- Carries the camera of a micro quadcopter and lets the user tilt it from level to 30° down.
- Datum: the pivot axis, at mid-width; the lens looks forward. Sizes in mm.
- Camera module: block 10 wide, 8.6 high, 7.4 deep, front face 4 ahead of the axis; barrel 7.4 in diameter, ending 7.4 ahead; flat cable leaves at the rear. Mass 0.7 g.
- Two springy cheeks, 1.1 thick, stand 14.3 apart. Each has a 2.55 wide fork, open upward. Outside it a 1.0 thick bridge closes over the same bore.
- A rubber washer, 1 thick with a 2.4 bore, goes inside each cheek and needs a quarter squeeze.
- Stops on the frame: two rib tops 6 below the axis, from 5.2 behind it, each 1 wide and centred 2.25 to either side of mid-width; a wall face 2 behind the axis, its top edge 6.4 below.
- The front swings in the canopy's window, which is 13.8 wide and open below; its top edge comes within 10.3 of the axis.
- Fingertip loads, and 1 m drops of a 58 g craft.
- 50,000 a year.

Squeezed to 0.75 mm, the washers leave 14.3 − 1.5 = 12.8 mm for the body. ABS is stiff enough for the small pins and takes glue, which holds the module. I mould the part along the lens axis and part it through the pins, so the core forms a 10.1 × 8.7 mm pocket, open at the rear for the module and its cable. The block seats against a shoulder, and a funnel round the barrel opens toward the front.

The 2.4 mm pins reach 0.8 mm past the cheeks, under the bridges. Their ends are bevelled below, so pressing the holder down spreads the cheeks. Above they are square, so they don't climb out again.

A heel reaching 6.4 mm behind the axis lands on the ribs when the lens is level. A lip under the chin, 7.4 mm down, meets the wall at 30°. The chin is rounded to 3.6 mm.

CAD program (build123d, mm):

```python
"""Lens holder."""

import functools
import math
from build123d import *

DRAFT = 1
CRADLE_FRONT = -25
PIVOT_Y = -27.2
TILT = 30
HOLDER_W, HOLDER_UP, HOLDER_DOWN, HOLDER_FRONT, HOLDER_BACK = 12.8, 5.5, 6, 7.8, 4
HOLDER_CHIN, HOLDER_RECESS_D = 3.6, 9.6
LIP_W, LIP_T, LIP_DOWN = 4, 1.2, 7.4  # lip under the chin, which meets the front wall at full tilt
LIP_Y = (CRADLE_FRONT - 0.2 - PIVOT_Y - LIP_DOWN * math.sin(math.radians(TILT))) / math.cos(math.radians(TILT))
HEEL_W, HEEL_T, HEEL_BACK = 6, 1.5, 6.4  # heel that rests on the frame when the lens is level
CHIN_SEAM = (0.4, 0.2)
WASHER_GAP = 0.75
CHEEK_T = 1.1
PIN_D = 2.4
PIN_CATCH = 0.8
PIN_L = WASHER_GAP + CHEEK_T + PIN_CATCH
BARREL_D = 7.4
MODULE, MODULE_FRONT = (10, 7.4, 8.6), 4  # sensor block of the lens module


@functools.cache
def make_lens_holder():
    """The origin is the middle of the pivot; the lens looks along -y."""
    with BuildPart() as holder:
        with BuildSketch(Plane.XZ, mode=Mode.PRIVATE) as outline:
            with Locations((0, HOLDER_UP)):
                Rectangle(HOLDER_W, HOLDER_UP + HOLDER_DOWN, align=(Align.CENTER, Align.MAX))
            fillet(outline.vertices().group_by(Axis.Y)[0], 2.2)
            fillet(outline.vertices().group_by(Axis.Y)[-1], 1.2)
        extrude(outline.sketch, HOLDER_FRONT, taper=DRAFT / 2)
        extrude(outline.sketch, -HOLDER_BACK, taper=DRAFT / 2)
        with BuildSketch(Plane.YZ) as profile:  # rounded chin
            Polygon((-HOLDER_FRONT + 0.9, -HOLDER_DOWN - 0.2), (HOLDER_BACK + 1, -HOLDER_DOWN - 0.2), (HOLDER_BACK + 1, HOLDER_UP + 1), (-HOLDER_FRONT + 0.1, HOLDER_UP + 1), align=None)
            fillet(profile.vertices().group_by(Axis.Y)[0].sort_by(Axis.X)[0], HOLDER_CHIN)
        extrude(amount=HOLDER_W, both=True, mode=Mode.INTERSECT)
        with Locations((0, LIP_Y, -LIP_DOWN)):
            Box(LIP_W, LIP_T, LIP_DOWN - HOLDER_DOWN + 0.5, align=(Align.CENTER, Align.MAX, Align.MIN))
        with BuildSketch(Plane.XZ.offset(0.5 - HOLDER_BACK)):  # heel
            with Locations((0, -HOLDER_DOWN)):
                Rectangle(HEEL_W, HEEL_T, align=(Align.CENTER, Align.MIN))
        extrude(amount=HOLDER_BACK - HEEL_BACK - 0.5)
        with BuildSketch(Plane.XZ.offset(-LIP_Y + LIP_T)):  # seam down the chin
            with Locations((0, -HOLDER_DOWN - 0.5)):
                Rectangle(CHIN_SEAM[0], HOLDER_DOWN + 0.5 - HOLDER_RECESS_D / 2 + 0.6, align=(Align.CENTER, Align.MIN))
        seam = extrude(amount=HOLDER_FRONT, mode=Mode.PRIVATE)
        add(seam - holder.part.moved(Pos(0, CHIN_SEAM[1], CHIN_SEAM[1])), mode=Mode.SUBTRACT)
        end = HOLDER_W / 2 + PIN_L
        Cylinder(PIN_D / 2, 2 * end, rotation=(0, 90, 0))  # stub pins, square above and bevelled below
        with BuildSketch(Plane.XZ):
            Polygon((end, 0.2), (end - PIN_CATCH, -PIN_D / 2 - 0.1), (end, -PIN_D / 2 - 0.1), align=None)
            mirror(about=Plane.YZ)
        extrude(amount=PIN_D, both=True, mode=Mode.SUBTRACT)
        with BuildSketch(Plane.XZ.offset(MODULE_FRONT)):  # pocket for the lens module
            RectangleRounded(MODULE[0] + 0.1, MODULE[2] + 0.1, 0.4)
        extrude(amount=-MODULE_FRONT - HOLDER_BACK, taper=-DRAFT / 2, mode=Mode.SUBTRACT)
        with BuildSketch(Plane.XY):  # funnel round the barrel
            bore = BARREL_D / 2 + 0.1
            Polygon((0, -HOLDER_FRONT), (HOLDER_RECESS_D / 2 + 0.2, -HOLDER_FRONT), (bore, -MODULE_FRONT - 0.9), (bore, -MODULE_FRONT), (0, -MODULE_FRONT), align=None)
        revolve(axis=Axis.Y, mode=Mode.SUBTRACT)
    return holder.part


result = make_lens_holder()
```
